In a rover's suspension a level bar swings about an upright axis and shares load between two rods. This part is the bar's axle, hung from a plate above.

- Datum: the plane of the rods. The bar turns on two ball bearings, 15 x 28 x 7, side by side and centred on that plane.
- The underside of the aluminium plate is 10 mm above the plane. The plate is 7.9 mm thick with a reamed 12 mm hole, and is open above to 29 mm over the datum.
- The rods load the bearings with 2 kN, level, either way.
- The bar swings 14 degrees each way, slowly.
- The bearings' inner rings must be held; their outer rings turn.
- Over the bearings the bar has a lip, from 7 to 8 mm above the datum, with a 25.5 mm hole.
- The joint to the plate must not work loose or rock.
- Indoors, with some dust. Three a year.

A load of 2 kN at 10 mm below the plate tips the joint with 20 N m. A plain 12 mm stem would rock in its hole, so a collar 24 mm across bears on the plate, and a thin M12 x 1.5 nut, 6 mm high, pulls it up over a 2.5 mm washer. At 25 N m the nut gives about 25 / (0.2 x 0.012) = 10.4 kN. The collar's ring begins to open at 10.4 kN x 3.75 mm = 39 N m, twice the load.

The bearing seat is 15.01 mm, a light press. Above it a step of 19 mm, half a millimetre high, touches only the inner ring, so the collar stays off the turning one. An M6 thread in the foot takes a screw and washer that hold the rings from below. The weakest section is the thread's relief, 9.7 mm across, where the nut's pull gives 10.4 kN / 74 mm² = 141 MPa. The hole drilled for the key's socket in the upper end stops 2.2 mm up the nut, where at most 3.8 / 6 of the pull is left: 6.6 kN / 52 mm² = 127 MPa.

It is turned from both ends in 303 stainless, which cuts well and needs no coating on its seats. The 12 mm pilot ends just inside the plate, followed by a thread relief.

The load reverses, so the nut gets medium thread locker. A plain round post would have nothing to hold it by: only friction under the collar would keep it from turning with the nut, and once the collar is slack a locked nut wouldn't come off. So the upper end has a hex socket, 6 mm across flats and 5 mm deep, drilled and broached, for a key that holds the post through a ring spanner on the nut. M12 set screws have the same size; a 5 mm socket could round out against the locked nut. The key comes from above, so the nut is turned with nothing fitted over the post.

The part in build123d (millimetres):

```python
"""Differential post, upright along z; the plane of the rods, the datum, is at z = 8."""

from math import radians, sin
from build123d import *

def sind(angle):
    return sin(radians(angle))


PITCH = {2: 0.4, 2.5: 0.45, 3: 0.5, 4: 0.7, 5: 0.8, 6: 1}  # ISO 261
LEAD = 0.4  # lead-in chamfer of seats and spigots
SNUG = 0.01
WHEEL_R = 90
LEG, LEG_SLOPE = 193, 20  # from the pivot to a wheel's axis
PIVOT_Z = WHEEL_R + LEG * sind(LEG_SLOPE)
BLOCK_TOP = 206
CRANK_R = 40
ROD_Z = PIVOT_Z + CRANK_R
FORK_W = 16
BAR_LIP = 1
BAR_BEARING = (15, 28, 7)
BAR_Z = ROD_Z - FORK_W / 2
BRIDGE_T = 7.94
POST_COLLAR = 24
POST_THREAD = 12
POST_RELIEF = 2.5
POST_SOCKET = (6, 5)  # across flats, deep; a key holds the post here while its locked nut is turned
POST_NECK = BLOCK_TOP - BAR_Z + BRIDGE_T - 0.8
FLIP = Rot(180, 0, 0)
DOWN = (Align.CENTER, Align.CENTER, Align.MAX)


def outline(*points, radius=0):
    with BuildSketch() as sketch:
        Polygon(*points, align=None)
        if radius:
            fillet(sketch.vertices(), radius)
    return sketch.sketch


def turned(*points, mode=Mode.ADD):
    """Revolves an outline of (diameter, z) points about z."""
    revolve(Plane.XZ * outline(*((d / 2, z) for d, z in points)), Axis.Z, mode=mode)


def hole(places, d, depth):
    with Locations(*places):
        Cylinder(d / 2, depth, align=DOWN, mode=Mode.SUBTRACT)


def tapped(places, size, depth):
    """A blind thread, with its core hole three pitches deeper."""
    hole(places, size, depth)
    hole(places, size - PITCH[size], depth + 3 * PITCH[size])


def hex_socket(z, key, depth):
    """Broached from above, with its drilled hole 1 deeper for the chips."""
    hole([Pos(0, 0, z)], key + 0.1, depth + 1)
    with BuildSketch() as socket:
        RegularPolygon(key / 2, 6, major_radius=False)
    extrude(Pos(0, 0, z) * socket.sketch, amount=depth, dir=(0, 0, -1), mode=Mode.SUBTRACT)


seat, step, pilot, core = BAR_BEARING[0] + SNUG, BAR_BEARING[0] + 4, POST_THREAD - 0.02, POST_THREAD - 2.3
foot, collar, top, neck, end = BAR_LIP + 0.1, FORK_W - BAR_LIP, BLOCK_TOP - BAR_Z, POST_NECK, POST_NECK + 11.5
with BuildPart() as post:
    turned((0, foot), (seat - 2 * LEAD, foot), (seat, foot + LEAD), (seat, collar), (step, collar), (step, collar + 0.5), (POST_COLLAR, collar + 0.5), (POST_COLLAR, top),
           (pilot, top), (pilot, neck - LEAD), (pilot - 2 * LEAD, neck), (core, neck), (core, neck + POST_RELIEF), (POST_THREAD, neck + POST_RELIEF),
           (POST_THREAD, end - 1), (POST_THREAD - 2, end), (0, end))
    tapped([Pos(0, 0, foot) * FLIP], 6, 10)
    hex_socket(end, *POST_SOCKET)

result = post.part
```
